- 400,000 a year, for a ladder that carries heavy cables in damp industrial air.
- Spans between two flat, upright steel webs 300 mm apart and is joined to both at its ends.
- Measured from the bottom edge of the webs, it may fill the height from 4 to 25 mm, which leaves 75 mm above it for cables. Along the ladder it may cover 75 mm.
- Each web has a 28 x 11 mm slot centred on the rung, 25 mm above that edge. The rung's inside must open to it, so that liquid zinc and air can pass when the whole frame is dipped.
- Carries 338 N of cable spread along it, plus a person's 893 N at any point.
- One face must take cable ties and M10 cleat bolts. The opposite face must take 20 x 35 mm quarter-turn nuts of the 41 mm strut system (BS 6946). Fitters get one face or the other upward, and do no drilling.

Strut nuts fix the section: a channel 41.3 x 21 mm with a 22.2 mm mouth and lips turned in 7 mm, in the standard 2.5 mm gauge on which the nuts are rated. Its open ends let zinc and air through to the web slots.

The back has twelve slots, 11 x 22 mm at 25 mm pitch. With 65 µm of zinc on each edge they still pass an M10 bolt, at 10.87 mm.

Bending is 338 x 0.3 / 8 + 893 x 0.3 / 4 = 80 N m. At a slot the modulus is about 790 mm³, so stress is 101 MPa. Mild steel S235 is enough, and it welds easily.

Each wall has a shallow crease and two 5 mm holes. The crease is only 0.4 mm deep, which leaves 35.5 mm inside for the 35 mm nut.

At 120 km a year the strip is punched flat, roll formed and cut square to butt on the webs. Punching from the outer face leaves the burrs inside.

CAD program (build123d, mm):

```python
"""Rung, centred along x, drawn mouth up with its back on z = 0.

In the ladder the back lies 4 mm above the webs' bottom edge, or 25 mm where the rung is turned back up.
"""

from build123d import *

WIDTH = 300  # between the webs
SLOT_R = 1  # corners of the slot punches
RUNG_T = 2.5  # the standard gauge, on which strut nuts are rated
RUNG_W = 41.3
RUNG_H = 21
MOUTH = 22.2
RUNG_LIP = 7  # turned in
RUNG_BEND_R = 2  # inside; two bends share each shoulder
CREASE_DEPTH = 0.4  # leaves 35.5 inside for a strut nut of 35
CREASE_W = 10.5  # its edges lie one thickness clear of the punched wall holes
RUNG_SLOT = (11, 22)  # for ties and M10 cleat bolts
RUNG_SLOT_PITCH = 25
WALL_HOLE_D = 5
WALL_HOLE_END = 25
WALL_HOLE_PITCH = 150
RUNG_SLOT_GRID = (RUNG_SLOT_PITCH, 0, WIDTH // RUNG_SLOT_PITCH, 1)
WALL_HOLE_X = [WIDTH / 2 - WALL_HOLE_END - i * WALL_HOLE_PITCH for i in range(WIDTH // WALL_HOLE_PITCH)]


def rung_corners():
    """The (y, z) corners of the strip's mid-line on one side: back, creased wall, shoulder, lip."""
    wall_y, lip_y = (RUNG_W - RUNG_T) / 2, (MOUTH + RUNG_T) / 2
    middle, top = RUNG_H / 2, RUNG_H - RUNG_T / 2
    crease = [(wall_y, middle - CREASE_W / 2), (wall_y - CREASE_DEPTH, middle), (wall_y, middle + CREASE_W / 2)]
    return [(wall_y, RUNG_T / 2), *crease, (wall_y, top), (lip_y, top), (lip_y, RUNG_H - RUNG_LIP)]


def rolled_section(corners, t, bend_r):
    """A symmetric section of one thickness, with round bends."""
    other_side = [(-y, z) for y, z in reversed(corners)]
    with BuildSketch() as section:
        with BuildLine():
            FilletPolyline(*other_side, *corners, radius=bend_r + t / 2)
        trace(line_width=t)
    return section.sketch


with BuildPart() as rung:
    with BuildSketch(Plane.YZ):
        add(rolled_section(rung_corners(), RUNG_T, RUNG_BEND_R))
    extrude(amount=WIDTH / 2, both=True)
    with BuildSketch():
        with GridLocations(*RUNG_SLOT_GRID):
            RectangleRounded(*RUNG_SLOT, SLOT_R)
    extrude(amount=RUNG_T, mode=Mode.SUBTRACT)
    with BuildSketch(Plane.XZ):
        with Locations([(x, RUNG_H / 2) for x in WALL_HOLE_X]):
            Circle(WALL_HOLE_D / 2)
    extrude(amount=RUNG_W / 2, both=True, mode=Mode.SUBTRACT)

result = rung.part
```
